Please design the lid of the cable duct on a robot's elbow. Inside, an 18 mm cable trunk comes out on the elbow's axis and flexes in a loop as the joint turns, so it needs at least 80 mm of clear depth there.

The lid closes on a flat steel plate, 6.35 mm thick. From the elbow axis, the plate's corners (x, z, radius) are: (−116, −118, 110), (114, −118, 110), (114, 40, 110), (8, 165, 200), (−56, 286, 36), (−142, 278, 28), (−96, 96, 70), (−116, 42, 90). It has M6 threads right through at (−99, 8), (−60, −82), (54, −82), (96, −4), (26, 117), (−82, 86) and (−44, 229). Inside the lid, four M8 screw heads, 13 mm across and 8 mm high, stand on the plate at (−97, 158), (−105, 190), (−112, 265) and (−89, 266), and a cable clip about 23 mm high at (−42, 128). The trunk leaves through a 38 mm hole at (−94, 221).

Expect knocks, coolant splashes and IP54. The lid comes off for cable service. Volume is 400 a year.

A deep shell with a curved outline and screw pillars inside suits a casting, and 400 a year suits a sand mould. I choose A356 with 5 mm walls; measured square to its slope, the roof thins to 4.2 mm at its steep lower end. The sides lean 6°, so they draw easily from nearly 100 mm of depth. The pillars inside lean only 1°, which asks for a smooth metal or resin pattern and a guided draw.

Over the elbow axis the room is about 94 mm deep, against the 80 mm asked. The roof slopes down toward both ends, and falls away at 27° on one side of the loop. Its rim is rounded by 18 mm against knocks. The screws' counterbores cut into that rounding and leave sharp lips of about 40°, which must be broken by 0.5 mm after machining.

The seven screws sit in pillars 19 mm wide that grow out of the side wall. Every head rests at the same height, 59 mm above the rim, at the bottom of an 11.5 mm counterbore. One length, M6 × 65, therefore fits all seven and reaches 6 mm into the plate. The rim and the pillars' feet are faced flat and close on sealant. The bead passes inside every screw hole, because coolant can run down the counterbores and past the screws.

The model, in FreeCAD:

```python
"""Elbow cover, lying on its rim: x and y are the brief's x and z from the elbow axis, and z is the height above the plate."""

import math

import FreeCAD as App
import Part
from FreeCAD import Vector

CLEAR = {3: 3.4, 4: 4.5, 5: 5.5, 6: 6.6, 8: 9, 10: 11, 12: 13.5, 16: 17.5, 20: 22}
COVER_WALL = 5
ELBOW_COVER = [(-116, -118, 110), (114, -118, 110), (114, 40, 110), (8, 165, 200), (-56, 286, 36), (-142, 278, 28), (-96, 96, 70), (-116, 42, 90)]
ELBOW_COVER_ROOF = [(-150, 52), (-76, 100), (165, 96), (310, 44)]  # along y (the brief's z), and the height there
ELBOW_COVER_HIP = (200, 48, 27)  # beside the duct's ridge the roof falls away: its direction, its distance from the elbow axis and its slope
ELBOW_SCREWS = [(-99, 8), (-60, -82), (54, -82), (96, -4), (26, 117), (-82, 86), (-44, 229)]
ELBOW_SEAT = 59


def outline(corners, inset=0, z=0):
    """A polygon whose corners (x, y, radius) are rounded; an inset moves the sides to their left."""
    points = [Vector(x, y, z) for x, y, _ in corners]
    pieces = []
    for k, (x, y, radius) in enumerate(corners):
        before = (points[k] - points[k - 1]).normalize()
        after = (points[(k + 1) % len(points)] - points[k]).normalize()
        left = Vector(-before.y, before.x, 0)
        turn = math.atan2(before.x * after.y - before.y * after.x, before.dot(after))
        side = math.copysign(1, turn)
        corner = points[k] + left * inset + before * (-inset * math.tan(turn / 2))
        if not radius:
            pieces.append([corner])
            continue
        r = radius - side * inset
        reach = r * math.tan(abs(turn) / 2)
        start = corner - before * reach
        end = corner + after * reach
        centre = start + left * (side * r)
        middle = centre + (corner - centre).normalize() * r
        pieces.append([start, middle, end])
    edges = []
    for k, piece in enumerate(pieces):
        edges.append(Part.LineSegment(pieces[k - 1][-1], piece[0]).toShape())
        if len(piece) == 3:
            edges.append(Part.Arc(*piece).toShape())
    return Part.Wire(edges)


def slot(start, end, width, z=0):
    """A slot between the centres of its two round ends."""
    r = width / 2
    up = Vector(0, 0, z)
    along = (end - start).normalize() * r
    side = Vector(-along.y, along.x, 0)
    a, b, c, d = start - side + up, end - side + up, end + side + up, start + side + up
    return Part.Wire([
        Part.LineSegment(a, b).toShape(),
        Part.Arc(b, end + along + up, c).toShape(),
        Part.LineSegment(c, d).toShape(),
        Part.Arc(d, start - along + up, a).toShape(),
    ])


def roof_edges(body):
    """Those of the rim are listed once, the creases twice."""
    edges = []
    for f in body.Faces:
        u0, u1, v0, v1 = f.ParameterRange
        if f.normalAt((u0 + u1) / 2, (v0 + v1) / 2).z > 0.5:
            edges.extend(f.Edges)
    return edges


def count(edges, edge):
    return sum(1 for e in edges if e.isSame(edge))


def cover_body(corners, roof, edge, draft, wall, hip):
    """A duct cover on its rim, with a creased roof; with wall, the room in it."""
    height = max(h for _, h in roof) + 2
    lean = height * math.tan(math.radians(draft))
    body = Part.makeLoft([outline(corners, wall), outline(corners, wall + lean, height)], True, True)

    ridge = [(u, h - wall, 60 * (0 < k < len(roof) - 1)) for k, (u, h) in enumerate(roof)]
    profile = outline(ridge + [(roof[-1][0], -5, 0), (roof[0][0], -5, 0)], z=-900)
    under_roof = Part.Face(profile).extrude(Vector(0, 0, 1800))
    under_roof.Placement = App.Placement(Vector(0, 0, 0), App.Rotation(Vector(1, 1, 1), 120))  # x to y, y to z
    body = body.common(under_roof)

    way, distance, slope = hip
    fall = (App.Placement(Vector(0, 0, 0), App.Rotation(Vector(0, 0, 1), way))
            * App.Placement(Vector(distance, 0, roof[1][1]), App.Rotation(Vector(0, 1, 0), slope))
            * App.Placement(Vector(0, 0, -wall), App.Rotation()))
    above = Part.makeBox(1000, 1000, 500, Vector(-500, -500, 0))
    above.Placement = fall
    body = body.cut(above).Solids[0]

    normal = fall.Rotation.multVec(Vector(0, 0, 1))
    top = roof_edges(body)
    creases = [e for f in body.Faces
               if isinstance(f.Surface, Part.Plane) and f.normalAt(0, 0).dot(normal) > 1 - 1e-7
               for e in f.Edges if count(top, e) == 2]
    body = body.makeFillet(40 - wall, creases)

    top = roof_edges(body)
    return body.makeFillet(edge - wall, [e for e in top if count(top, e) == 1])


def elbow_cover_body(wall=0):
    return cover_body(ELBOW_COVER, ELBOW_COVER_ROOF, 18, 6, wall, ELBOW_COVER_HIP)


def duct_cover_room():
    rim = outline(ELBOW_COVER)
    height = 120
    growth = 2 * height * math.tan(math.radians(1))
    bosses = []
    for x, y in ELBOW_SCREWS:
        centre = Vector(x, y, 0)
        wall = rim.distToShape(Part.Vertex(centre))[1][0][0]
        bosses.append(Part.makeLoft([slot(centre, wall, 19), slot(centre, wall, 19 + growth, height)], True, True))
    room = elbow_cover_body(COVER_WALL).cut(bosses)
    return max(room.Solids, key=lambda s: s.Volume)


def duct_cover_cuts():
    top = max(h for _, h in ELBOW_COVER_ROOF) + 1
    cuts = []
    for x, y in ELBOW_SCREWS:
        # screw heads
        cuts.append(Part.makeCylinder(11.5 / 2, top - ELBOW_SEAT, Vector(x, y, ELBOW_SEAT)))
        # screw holes
        cuts.append(Part.makeCylinder(CLEAR[6] / 2, ELBOW_SEAT + 1, Vector(x, y, 0)))
    return cuts


cover = elbow_cover_body().cut(duct_cover_room())
cover = cover.cut(duct_cover_cuts())

result = cover
Part.show(result)
```
